A toy robot's arms are lifted by a slotted plate, which this crank moves up and down.

Depths are measured backward from the shoulder at the foot of a fixed ABS post. The post is 3.6 mm thick and 3 mm long, its shoulder 6.4 mm across.

- Drive: a 20-tooth gear, module 0.5, 20 degrees, unshifted, 15 mm away and 0.1 to 3.1 mm deep. It turns at 62 rpm; the arms need half that.
- That gear carries a pin of its own, which stands behind its rear face and sweeps a radius of 4.8 mm about its axis.
- The plate lies 3.4 to 5.2 mm deep. Its cross slot is 2.8 mm wide, and its stroke must be 8 mm.
- When both arms are forced by hand, the plate pushes with up to 42 N.
- 200,000 a year, greased.

Half the speed means 40 teeth, and an 8 mm stroke means a pin 4 mm off the axis. Wheel and pin are one acetal moulding, which needs no pressing and slides well on the post and in the slot.

The pin is 2.6 mm thick and 3 mm long, so it passes right through the plate. With 42 N at the plate's middle, 1.2 mm from the crank's face, it sees 42 x 1.2 / 1.73 = 29 MPa.

The tooth tips reach 10.5 mm, which leaves 4.5 mm to the driving gear's axis; that gear's pin needs 4.8. A 1 mm bevel on the rear of the teeth lets it pass over them.

The wheel is 3 mm thick at rim and hub, to match the driving gear. Between them the front is hollowed to a 1.6 mm web, which cools evenly and stays flat. The bore is 3.8 mm.

CAD program (CadQuery, mm):

```python
"""Arm crank. Z is its axis and points forward; z = 0 is the wheel's rear face, 3.1 mm behind the post's shoulder."""

import math
import cadquery as cq

MODULE = 0.5
BACKLASH = 0.06
CRANK_TEETH = (20, 40)  # the driving gear, this wheel
CRANK_FACE = 3
CRANK_PIN = 2.6
CRANK_PIN_LENGTH = 3
TIP_BEVEL = 1  # on the rear of the arm crank's teeth
ARM_THROW = 4


def gear(teeth):
    """Involute teeth of 20 degrees, one of them on +X. This wheel and its driving gear are unshifted."""
    pitch, pressure = MODULE * teeth / 2, math.radians(20)
    base, root = pitch * math.cos(pressure), pitch - MODULE * 1.25
    tip = pitch + MODULE
    half = (MODULE * math.pi / 2 - BACKLASH) / (2 * pitch) + math.tan(pressure) - pressure

    def point(radius, k, way):
        roll = math.acos(min(base / radius, 1))
        angle = 2 * math.pi * k / teeth + way * (half - math.tan(roll) + roll)
        return radius * math.cos(angle), radius * math.sin(angle)

    middle = (base + tip) / 2
    profile = cq.Workplane("XY").moveTo(*point(root, 0, -1))
    for k in range(teeth):
        if k > 0:
            profile = profile.lineTo(*point(root, k, -1))
        profile = (
            profile.lineTo(*point(base, k, -1))
            .threePointArc(point(middle, k, -1), point(tip, k, -1))
            .lineTo(*point(tip, k, 1))
            .threePointArc(point(middle, k, 1), point(base, k, 1))
            .lineTo(*point(root, k, 1))
        )
    return profile.close()


def crank_pin(throw):
    return (
        cq.Workplane("XY")
        .center(throw, 0)
        .circle(CRANK_PIN / 2)
        .extrude(-CRANK_PIN_LENGTH)
        .faces("<Z")
        .edges()
        .chamfer(0.2)
    )


def tip_bevel():
    """The ring that is taken off the arm crank's teeth, where the driving gear's pin passes over their tips."""
    tip = MODULE * (CRANK_TEETH[1] / 2 + 1)
    return (
        cq.Workplane("XZ")
        .polyline([(tip - TIP_BEVEL, 0), (tip + 2 * TIP_BEVEL, 0), (tip + TIP_BEVEL / 2, 1.5 * TIP_BEVEL)])
        .close()
        .revolve(360, (0, 0, 0), (0, 1, 0))
    )


recess = (
    cq.Workplane("XY", origin=(0, 0, CRANK_FACE))
    .circle(MODULE * CRANK_TEETH[1] / 2 - 2)
    .circle(3.4)
    .extrude(1.6 - CRANK_FACE)
)

crank = (
    gear(CRANK_TEETH[1])
    .extrude(CRANK_FACE)
    .rotate((0, 0, 0), (0, 0, 1), 180 / CRANK_TEETH[1])
    .faces(">Z")
    .workplane(origin=(0, 0, 0))
    .hole(2 * 1.9)
    .cut(recess)
    .cut(tip_bevel())
    .union(crank_pin(ARM_THROW))
)

result = crank
```
